A hub motor's fixed axle must be held in its carrier so that it neither turns nor works loose. The axle is 16 mm in diameter and lies in a groove open at the bottom, with a flat facing down 6.5 mm below its centre. The carrier's underside is 6 mm below that centre, 52 mm long and 36 mm wide along the axle. It has four M6 threads, 16 mm deep, at 17 mm either side of the axle and 9 mm either side of the carrier's middle.

The motor reacts with up to 12 N m about the axle. The wheel can carry 450 N, 32 mm outboard of the carrier's face. Make 400 a year; they sit under the robot, near a floor that is mopped.

A plain bar across the groove is enough: 52 x 35 x 10 mm, sawn from flat S355, drilled in a jig and zinc plated against the wet floor. Its four 6.6 mm holes match the carrier's threads.

The flat stands 0.5 mm below the carrier, so the bar touches only the axle and all the screw force goes into the grip. At 5 N m each M6 screw pulls about 4.2 kN, 16.7 kN in all. The flat is 9.3 mm wide, so it would take 16.7 kN x 4.7 mm = 78 N m to rock the axle off it, against 12 N m from the motor.

That force also sets the thickness. Two screws on each side bend the bar with 8.3 kN x 14.7 mm = 122 N m, which is 210 MPa in a 35 x 10 mm section. S235 would leave little margin; S355 has enough. The 35 mm length along the axle steadies it against the overhung wheel.

CAD program (OpenSCAD, mm):

```openscad
// Axle clamp. Bears on the axle's flat, and stays 0.5 off the carrier; its screws take 5 N m.
//
// z = 0 is its underside, 16.5 below the axle's centre; y runs along the axle.

$fn = 96;

SEAT_W = 52;
CLAMP_W = 35;
CLAMP_T = 10;
CLAMP_SCREWS = [for (x = [-17, 17], y = [-9, 9]) [x, y]];
CLEAR_M6 = 6.6;  // clearance hole
eps = 0.01;

// Holes right through the clamp.
module holes(points, d) {
    for (p = points)
        translate([p[0], p[1], -eps])
            cylinder(d = d, h = CLAMP_T + 2 * eps);
}

difference() {
    translate([-SEAT_W / 2, -CLAMP_W / 2, 0])
        cube([SEAT_W, CLAMP_W, CLAMP_T]);
    holes(CLAMP_SCREWS, CLEAR_M6);
}
```
